The main shell of an indoor 19-inch power shelf carries everything else; 2,000 are needed a year. Measure x from the centre, y from the rear cover's outer face, which lies 1 mm behind the shell, and z from the underside. Rack ears hold the 17 kg shelf by M4 screws at y 318 and 338, z 28.5 and 148.5; width stays under 450 mm. Three plug-in units slide out over the floor at y 350, between x −122 and 204. Dividers 1 mm thick stand at x 203.5, 95, −13.5 and −122, with 12 mm tabs at y 100, 205 and 310. A connector rail needs M4 studs at y 43, x −100.75, 12.75, 78.75, 121.25 and 187.25. Between walls 438 mm apart sit a deck (z 54; y 90, 190, 290), a carrier (y 282.5; z 103.5, 127.5) and a cable plate (z 162.7; y 247, 295). M3 screws hold the front cover at x ±212, z 74 and 162, and the rear cover at x ±214, z 27, 64.5 and 156, and along its foot at x −175, 0 and 175, z 6. The right wall (x 219) takes an M5 earth stud at y 90, z 110. The lid rests at z 173.7.

One sheet of 1 mm steel folds into a U, so floor and walls need no joint. Each wall has 16 mm flanges at both ends for the cover screws, which leaves a 408 mm front opening. The floor has a flange only at the rear; at the front it runs out flat so that units slide straight off it.

The ears load it lightly. The weight is 167 N, or 21 N on each of eight screws. Taken at mid-depth it acts 153 mm behind them and adds 52 N each. Even summed, 73 N on a 4 mm screw in 1 mm sheet is 18 MPa of bearing.

The many holes suit a turret punch. Slots of 1.2 x 12.4 mm locate the dividers for welding from below, and powder coating follows, with the earth points masked.

The model, in CadQuery:

```python
"""Body."""

import math

import cadquery as cq

W, H = 440, 177
D = 350
T, T_TOP = 1.0, 1.5  # sheet; the bend radius is one thickness
FLANGE = 16  # at both ends of the body
SEAM = 0.8
INSIDE = W / 2 - T
MOUTH = W / 2 - FLANGE
SCREW_INSET, SIDE_SCREWS_Z, FOOT_SCREWS_X = 6, (27, 64.5, 156), (-175, 0, 175)
LID_TOP = H - T - SEAM  # the top cover tucks under the rear cover's lip
WALL = LID_TOP - T_TOP
CLEAR = {3: 3.6, 4: 4.5, 6: 6.6}
CLINCH = {3: (4.2, 6.3, 1.5), 4: (5.4, 7.9, 2), 6: (8.7, 11, 4)}  # shank, body, height
RIVET_HOLE = 3.3
MODULE_W = 106.5
BAY_PITCH = MODULE_W + 1 + T
PARTITIONS_X = [MOUTH - T / 2 - i * BAY_PITCH for i in range(4)]
RECTIFIERS_X = [PARTITIONS_X[i] - BAY_PITCH / 2 for i in (1, 0)]
CONTROLLER_X = PARTITIONS_X[2] - BAY_PITCH / 2
DECK_RIM = 61
TABS_Y, TAB = (100, 205, 310), 12
RAIL_Y = 54
STUD_SPREAD = 33
SOCKET_OFFSET = 5
DIN_D = 7.5
SHOULDER = 44
DIN_Y = D - 1 - SHOULDER
CARRIER_Y, CARRIER_Z = DIN_Y - DIN_D, (92, 139)
LEFT = (-1, 0, 0)
RIGHT = (1, 0, 0)
REAR = (0, -1, 0)
FRONT = (0, 1, 0)
UP = (0, 0, 1)

# (x, z) on the ends
REAR_SCREWS = [(s * (W / 2 - SCREW_INSET), z) for s in (-1, 1) for z in SIDE_SCREWS_Z] + [(x, SCREW_INSET) for x in FOOT_SCREWS_X]
FRONT_SCREWS = [(s * (W - FLANGE) / 2, z) for s in (-1, 1) for z in (74, 162)]
# (y, z) on both side walls
ENTRY_SCREWS = [(y, WALL - 11) for y in (247, 295)]
EAR_SCREWS = [(D - y, H / 2 + z) for y in (12, 32) for z in (-60, 60)]
DECK_RIVETS = [(y, DECK_RIM - 7) for y in (90, 190, 290)]
CARRIER_RIVETS = [(CARRIER_Y - 15, sum(CARRIER_Z) / 2 + z) for z in (-12, 12)]
BODY_EARTH = (90, 110)  # M5, the largest clinch stud for this sheet; right wall only
# (x, y) on the floor
STUDS_X = [CONTROLLER_X - STUD_SPREAD] + [x + SOCKET_OFFSET + s * STUD_SPREAD for x in RECTIFIERS_X for s in (-1, 1)]
FLOOR_STUDS = [(x, RAIL_Y - 11) for x in STUDS_X]


def flange(corner, out, up, width, height, t):
    """A square fold and its leg. corner: the middle of the line where the outer faces meet."""
    s = math.sqrt(0.5)
    plane = cq.Plane(origin=corner, xDir=out, normal=cq.Vector(*out).cross(cq.Vector(*up)))
    return (
        cq.Workplane(plane)
        .moveTo(-2 * t, 0)
        .threePointArc((-2 * t + 2 * t * s, 2 * t - 2 * t * s), (0, 2 * t))
        .lineTo(0, height)
        .lineTo(-t, height)
        .lineTo(-t, 2 * t)
        .threePointArc((-2 * t + t * s, 2 * t - t * s), (-2 * t, t))
        .close()
        .extrude(width / 2, both=True)
    )


def wall_holes(points, d):
    """Cutters through both side walls."""
    return cq.Workplane("YZ").pushPoints(points).circle(d / 2).extrude(W / 2 + T, both=True)


y0, y1 = 3 * T, D - 2 * T
body = (
    cq.Workplane(origin=(0, y0, 0))
    .box(2 * (INSIDE - T), y1 - y0, T, centered=(True, False, False))
    .union(cq.Workplane(origin=(0, y1, 0)).box(2 * MOUTH, D - y1, T, centered=(True, False, False)))
    .union(flange((0, T, 0), REAR, UP, 2 * MOUTH - 2, FLANGE - 2, T))
)
for side, inward in ((LEFT, RIGHT), (RIGHT, LEFT)):
    x = side[0] * W / 2
    body = body.union(flange((x, (y0 + y1) / 2, 0), side, UP, y1 - y0, WALL, T))
    for y, end in ((T, REAR), (D, FRONT)):
        body = body.union(flange((x, y, (WALL + 3) / 2), end, inward, WALL - 3, FLANGE, T))

body = (
    body
    .cut(cq.Workplane("XZ").pushPoints(REAR_SCREWS).circle(CLINCH[3][0] / 2).extrude(-4))
    .cut(cq.Workplane("XZ", origin=(0, D + T, 0)).pushPoints(FRONT_SCREWS).circle(CLINCH[3][0] / 2).extrude(4))
    .cut(wall_holes(EAR_SCREWS, CLINCH[4][0]))
    .cut(wall_holes(ENTRY_SCREWS, CLEAR[3]))
    .cut(wall_holes(DECK_RIVETS + CARRIER_RIVETS, RIVET_HOLE))
    .cut(cq.Workplane("XY").pushPoints(FLOOR_STUDS).circle(4 / 2).extrude(2 * T, both=True))
    .cut(cq.Workplane("YZ", origin=(INSIDE, 0, 0)).moveTo(*BODY_EARTH).circle(5 / 2).extrude(4))
    .cut(
        cq.Workplane("XY")
        .pushPoints([(x, y) for x in PARTITIONS_X for y in TABS_Y])
        .rect(T + 0.2, TAB + 0.4)
        .extrude(2 * T, both=True)
    )
)

result = body
```
